To hold a microplate against its stops, a spring-loaded lever in a dispenser's deck pushes one corner through two pins. Positions are in mm from the deck's centre, y to the rear, clamped.
- Pivot pin, 3 mm, at (74.3, -53.4). It floats in a slot at 45°, square to the spring.
- Spring anchor, 3 mm, at (46.8, -66.8). The spring pulls to the rear left with 8 N, and 10.7 N when open.
- Push pins, 5 mm, at (53, -90.2) and (66.4, -80).
- The plate lies over the lever, whose bed in the deck is 3.6 deep.
- It opens by 7°, with one finger and 6 N at most, from the deck's front at y = -103. It may stand out up to 12 there and at the side, x = 85.
- The spring anchor's pin stops at the end of a slot in the deck. Against this stop, allow for a careless 60 N pull.
- Ethanol and dilute bleach.
- 300 a year.

Four pins have to sit in one thin plate that passes under the microplate. I laser-cut it from 3 mm sheet, which lies 0.6 mm below the deck's top. The pin holes are drilled and reamed in a jig, since a laser's edge is too rough for press fits.

From the spring's anchor two arms, 9 mm wide, run straight to the push pins. A band 4 mm wide, curved to 47 mm radius, joins the pivot to the anchor and runs on as the handle. It ends 6 mm in front of the deck, enough for a fingertip.

A finger pushes that end to the right, along the deck's front. Open, the end lies 58 mm in front of the pivot and the spring acts at 30 mm, so the push takes 10.7 x 30/58 = 5.5 N. Under 53 mm it would need more than 6 N.

The careless pull decides the steel. It bends the band about 35 mm from the finger: 60 x 35/(3 x 4²/6) = 260 MPa. Soft 304 yields at about 210; 17-4PH stays well within its strength. It is polished for wiping.

CAD program (CadQuery, mm):

```python
"""Clamp lever."""

from math import atan2, cos, degrees, dist, radians, sin
import cadquery as cq


def polar(centre, radius, angle):
    return centre[0] + radius * cos(radians(angle)), centre[1] + radius * sin(radians(angle))


SBS_L = 127.76
SBS_W = 85.48
NEST_Y = -45
PIN_D = 5
PIN_X, PIN_Y = (SBS_L + PIN_D) / 2, (SBS_W + PIN_D) / 2
CLAMP_PINS = [(53, NEST_Y - PIN_Y), (PIN_X, -80)]
LEVER_CENTRE, LEVER_R, LEVER_W, LEVER_T, LEVER_ARC = (80, -100), 47, 4, 3, (84, 188.5)
LEVER_PIVOT, LEVER_HOOK = polar(LEVER_CENTRE, LEVER_R, 97), polar(LEVER_CENTRE, LEVER_R, 135)


def bow():
    """The curved bar with its round ends."""
    start, end = LEVER_ARC
    middle = (start + end) / 2
    inner, outer = LEVER_R - LEVER_W / 2, LEVER_R + LEVER_W / 2
    start_tip = polar(polar(LEVER_CENTRE, LEVER_R, start), LEVER_W / 2, start - 90)
    end_tip = polar(polar(LEVER_CENTRE, LEVER_R, end), LEVER_W / 2, end + 90)
    return (
        cq.Workplane("XY")
        .moveTo(*polar(LEVER_CENTRE, outer, start))
        .threePointArc(polar(LEVER_CENTRE, outer, middle), polar(LEVER_CENTRE, outer, end))
        .threePointArc(end_tip, polar(LEVER_CENTRE, inner, end))
        .threePointArc(polar(LEVER_CENTRE, inner, middle), polar(LEVER_CENTRE, inner, start))
        .threePointArc(start_tip, polar(LEVER_CENTRE, outer, start))
        .close()
        .extrude(LEVER_T)
    )


def arm(start, end, width):
    """A straight bar with round ends about two points."""
    angle = degrees(atan2(end[1] - start[1], end[0] - start[0]))
    return (
        cq.Workplane("XY")
        .center((start[0] + end[0]) / 2, (start[1] + end[1]) / 2)
        .slot2D(dist(start, end) + width, width, angle)
        .extrude(LEVER_T)
    )


lever = bow().union(cq.Workplane("XY").moveTo(*LEVER_PIVOT).circle(4.5).extrude(LEVER_T))
for pin in CLAMP_PINS:
    lever = lever.union(arm(LEVER_HOOK, pin, 9))

for d, points in ((PIN_D, CLAMP_PINS), (3, [LEVER_PIVOT, LEVER_HOOK])):
    lever = lever.cut(cq.Workplane("XY").pushPoints(points).circle(d / 2).extrude(LEVER_T))

result = lever
```
